A window cleaning robot is lifted by a flat strap. This part covers the strap's front end and frames the power button and a lamp window. Heights z are from the glass, y is from the robot's middle with the front negative.

- Stands on a flat panel at z 62 that ends at y -92.
- Strap: 29 x 3 mm, underside at z 62.9, entering at y -46 and ending at y -56. It has 4.6 mm holes at x 0 and ±9.5, y -49.2.
- Under those holes the panel has sockets 4.5 mm across and 0.7 deep, with 2.5 mm through holes.
- Two more 2.5 mm holes at x ±11.6, y -72.4 lead to a circuit board below.
- All five holes take 2.2 mm tapping screws from below, whose tips reach z 66.4.
- Button: 17.5 x 13.5 mm at y -63.5; its wings stop at z 66.
- Window: 18 x 12 mm at y -81.8; its flange ends at z 66, its face at z 68.
- The strap pulls with 170 N along y and 50 N upward.
- 50,000 a year.

The strap's pull should go into the panel and not into screws loaded sideways. So three pegs pass through the strap into the panel's sockets. Each takes 57 N on a 4.4 mm section with a 1.75 mm screw hole, which is 4.5 MPa in shear. Bending counts for more: the strap's middle lies 2.75 mm above the socket's, so each peg bears 157 N mm, or 19 MPa if its screw takes none of it. ABS yields at about 40 MPa. Screws from below then hold the part down against the 50 N and against the tilt that the strap's pull causes.

I mould it in ABS as a hollow cap 34 mm wide with walls of about 2 mm, save the far end's, which is 1.4 mm at its foot. It is open at its foot and at the strap's mouth, so one core forms the inside and needs no slide. The far end slopes back as it rises.

The top is 2 mm thick, from z 66 to z 68, which puts the button's wings and the window's flange right under it. The button's opening leaves 0.25 mm all round for movement; the window, which is glued, gets 0.05 mm. A 5.25 mm bar remains between the two openings, and beside it stand two bosses for the circuit board's screws.

The part in CadQuery (millimetres):

```python
"""Front mount."""

import math
import cadquery as cq

DRAFT = 0.6  # degrees, on pegs, bosses and screw holes
SMALL_BOSS = 4.6
SMALL_PILOT = 1.75
PANEL_Z = 62
MOUNT_W, MOUNT_TOP, MOUNT_WALL, MOUNT_END = 34, 68, 2, 92
FRONT_MOUTH = -46
STRAP_W = 29
PEG_PITCH = 9.5
PEG_TIP = PANEL_Z - 0.7
FRONT_PEGS = [(k * PEG_PITCH, FRONT_MOUTH - 3.2) for k in (-1, 0, 1)]
BUTTON_Y, BUTTON_W, BUTTON_L = -63.5, 18, 14
WINDOW_Y, WINDOW_W, WINDOW_L = -81.8, 18, 12
BUTTON_BOSSES = [(-11.6, -72.4), (11.6, -72.4)]


def cone(places, d0, d1, z0, z1):
    direction = cq.Vector(0, 0, math.copysign(1, z1 - z0))
    solid = cq.Solid.makeCone(d0 / 2, d1 / 2, abs(z1 - z0), cq.Vector(0, 0, z0), direction)
    return cq.Workplane("XY").pushPoints(places).eachpoint(lambda loc: solid.moved(loc))


def peg(places, d, root, tip):
    """A drafted boss or pocket, d across at its tip."""
    return cone(places, d + 2 * abs(tip - root) * math.tan(math.radians(DRAFT)), d, root, tip)


def slab(w, l, z0, z1, r, at):
    """A block, w by l, with corner radius r."""
    return (
        cq.Workplane("XY", origin=(at[0], at[1], z0))
        .box(w, l, z1 - z0, centered=(True, True, False))
        .edges("|Z")
        .fillet(r)
    )


def section(w, y0, y1, z, r=0):
    outline = cq.Sketch().push([(0, (y0 + y1) / 2)]).rect(w, y1 - y0).reset()
    if r:
        outline = outline.vertices(">Y").fillet(r).reset()
    return outline.moved(cq.Location(cq.Vector(0, 0, z)))


def mount_room(length):
    sections = [
        section(STRAP_W + wider, -1, length - shorter - 1, z)
        for z, wider, shorter in ((PANEL_Z, 1, 0.4), (MOUNT_TOP - MOUNT_WALL, 0.6, 1.9))
    ]
    return cq.Workplane("XY").placeSketch(*sections).loft(ruled=True)


def mount_cap(length):
    """A strap mount's hollow cap: its mouth is at y = 0 and its sloping end at y = length."""
    sections = [
        section(MOUNT_W - 2 * side, mouth, length - end, z, 2 - side / 2)
        for z, side, mouth, end in (
            (PANEL_Z, 0, 0, 0),
            (MOUNT_TOP - 0.45, 0.6, 0.15, 1.5),
            (MOUNT_TOP, 1.05, 0.55, 2),
        )
    ]
    return cq.Workplane("XY").placeSketch(*sections).loft(ruled=True).cut(mount_room(length))


def mount_pegs(body, places, tip=PEG_TIP):
    """Pegs with drafted holes in which tapping screws form their thread."""
    floor = MOUNT_TOP - 1.1
    pilot_end = SMALL_PILOT + 0.06 - 2 * (floor - tip) * math.tan(math.radians(DRAFT))
    return (
        body.union(peg(places, SMALL_BOSS - 0.2, MOUNT_TOP - 1, tip))
        .cut(peg(places, pilot_end, tip, floor))
        .cut(cone(places, SMALL_PILOT + 0.6, SMALL_PILOT, tip, tip + 0.3))
    )


mount = (
    mount_cap(MOUNT_END + FRONT_MOUTH)
    .rotate((0, 0, 0), (0, 0, 1), 180)
    .translate((0, FRONT_MOUTH, 0))
)
mount = mount_pegs(mount, FRONT_PEGS)
mount = mount_pegs(mount, BUTTON_BOSSES, PANEL_Z)
mount = mount.cut(
    slab(BUTTON_W, BUTTON_L, MOUNT_TOP - MOUNT_WALL, MOUNT_TOP + 1, r=1.7, at=(0, BUTTON_Y))
).cut(
    slab(WINDOW_W + 0.1, WINDOW_L + 0.1, MOUNT_TOP - MOUNT_WALL, MOUNT_TOP + 1, r=1.7, at=(0, WINDOW_Y))
)

result = mount
```
